- **What it does:** holds a centrifuge's lid lock together and hangs it under the deck. 3,000 a year.
- **Datum:** x from the striker slot's middle, z from the bench, y backward from the hook's plane.
- **Hook pivot:** its foot stands at y = -7.9, with M3 threads at x = ±5, z = 50. The lid can pull the hook upward with 53 N.
- **On the same face:** a pin, 3 mm, that stops the hook, at (14, 43.5); a solenoid with M3 threads at (29.7, 72) and (44.7, 72); two microswitches on M2 screws at (-22.3, 68.9), (-12.8, 68.9), (24.8, 50.6) and (34.3, 50.6). Nothing is to be adjusted in assembly.
- **On the front:** a drip cup, M3 screws at (±22, 33).
- **Deck:** flat seats at z = 87, M3 screws from above at x = ±42, y = 9.
- **Below:** a release cam, whose disc has its top at z = 27 and reaches forward to y = -10.3. A hex key pushes it upward, and something must take that thrust.
- Spilt liquid may run down it.

Hook, solenoid and switches work together within fractions of a millimetre and nobody adjusts them. So all their holes lie in one flat plate, cut by laser, which also avoids a press tool. It is 3 mm mild steel, zinc-plated against spills.

Two tabs, 12 mm wide, are bent back at the top with an inner radius of 3 mm. They lie against the deck's seats at z = 87 and have M3 threads, so the screws go in from above without nuts. Half of the lid's 53 N acts 9 mm before each screw: 26.5 x 9 / 13.5 mm³ = 18 MPa beside the threaded hole.

The switch and cup screws also find their threads in the plate. Pivot and solenoid have their own, so they get 3.2 mm clearance holes.

Between x = -27 and 27 the plate runs down to z = 27.3. Its lower edge stands 0.3 mm over the cam: the cam turns freely, but a pushed key presses it against steel instead of lifting it.

The model, in FreeCAD:

```python
"""Lock frame. x and z as in the brief; y counts from the rotor's axis, so the hook's plane is at y = -122."""

import FreeCAD as App
import Part
from FreeCAD import Vector
from math import cos, radians, sin, tan

LOCK_Y = -122
HOOK_SWING = 8
FRAME_T = 3
PIVOT, LINK, STOP_PIN = (0, 50), (7, 72), (14, 43.5)
SOLENOID_AXIS = 7.9
PLUNGER_EYE = 27
STROKE = LINK[0] / cos(radians(HOOK_SWING)) - LINK[0] + (LINK[1] - PIVOT[1]) * tan(radians(HOOK_SWING))
SOLENOID_X = LINK[0] + STROKE + PLUNGER_EYE
FRAME_Y, FRAME_TOP = LOCK_Y - SOLENOID_AXIS, 87
TAB_X, TAB_Y, TAB_W, TAB_END = 42, -113, 12, -108.5
SOLENOID_HOLES = [(SOLENOID_X + dx, LINK[1]) for dx in (-7.5, 7.5)]
PIVOT_SCREWS = (-5, 5)
SWITCH_PITCH = 9.5
LID_SWITCH_AT = (-17.5, 68.9)
LOCK_SWITCH_AT = (29.5, 50.6)
LID_SWITCH_HOLES, LOCK_SWITCH_HOLES = [[(x + side * SWITCH_PITCH / 2, z) for side in (-1, 1)] for x, z in (LID_SWITCH_AT, LOCK_SWITCH_AT)]
CUP_SCREWS = [(-22, 33), (22, 33)]
CAM_TOP = 27
FRAME_FOOT = CAM_TOP + 0.3  # this edge takes the key's thrust
FRAME_OUTLINE = [(-48, 72), (-27, 58), (-27, FRAME_FOOT), (27, FRAME_FOOT), (27, 44), (40, 44), (52, 62), (52, 80), (-48, 80)]


def holes(points, radius):
    """Cutters through the plate at the given (x, z) points."""
    return [Part.makeCylinder(radius, FRAME_T + 2, Vector(x, FRAME_Y + 1, z), Vector(0, -1, 0)) for x, z in points]


def frame_flat(top):
    """The lock frame's plate, with its two tabs running up to top."""
    points = [Vector(x, FRAME_Y, z) for x, z in FRAME_OUTLINE]
    plate = Part.Face(Part.makePolygon(points + points[:1])).extrude(Vector(0, -FRAME_T, 0))
    corners = [e for e in plate.Edges if e.BoundBox.YLength > FRAME_T / 2 and e.CenterOfMass.z < LINK[1] + 0.1]
    plate = plate.makeFillet(2, corners)
    shoulder = FRAME_OUTLINE[-1][1]
    tabs = [Part.makeBox(TAB_W, FRAME_T, top - shoulder, Vector(x - TAB_W / 2, FRAME_Y - FRAME_T, shoulder)) for x in (-TAB_X, TAB_X)]
    plate = plate.fuse(tabs).removeSplitter()
    return plate.cut(holes([(x, PIVOT[1]) for x in PIVOT_SCREWS] + SOLENOID_HOLES, 1.6))


def bent_tab(x):
    """A tab's bend and its level end, centred on x."""
    axis_y = FRAME_Y + FRAME_T

    def at(y, z):
        return Vector(x - TAB_W / 2, y, z)

    def arc(r):
        middle = at(axis_y - r * cos(radians(45)), bend + r * sin(radians(45)))
        return Part.Arc(at(axis_y - r, bend), middle, at(axis_y, bend + r)).toShape()

    inner, outer = FRAME_T, 2 * FRAME_T
    profile = Part.Wire([
        arc(outer),
        Part.makeLine(at(axis_y, bend + outer), at(TAB_END, bend + outer)),
        Part.makeLine(at(TAB_END, bend + outer), at(TAB_END, bend + inner)),
        Part.makeLine(at(TAB_END, bend + inner), at(axis_y, bend + inner)),
        arc(inner),
        Part.makeLine(at(axis_y - inner, bend), at(axis_y - outer, bend)),
    ])
    return Part.Face(profile).extrude(Vector(TAB_W, 0, 0))


bend = FRAME_TOP - 2 * FRAME_T
frame = frame_flat(bend)
frame = frame.cut(holes([STOP_PIN] + CUP_SCREWS, 1.5) + holes(LID_SWITCH_HOLES + LOCK_SWITCH_HOLES, 1))
frame = frame.fuse([bent_tab(x) for x in (-TAB_X, TAB_X)]).removeSplitter()
frame = frame.cut([Part.makeCylinder(1.5, FRAME_T + 2, Vector(x, TAB_Y, FRAME_TOP - FRAME_T - 1)) for x in (-TAB_X, TAB_X)])

result = frame
Part.show(result)
```
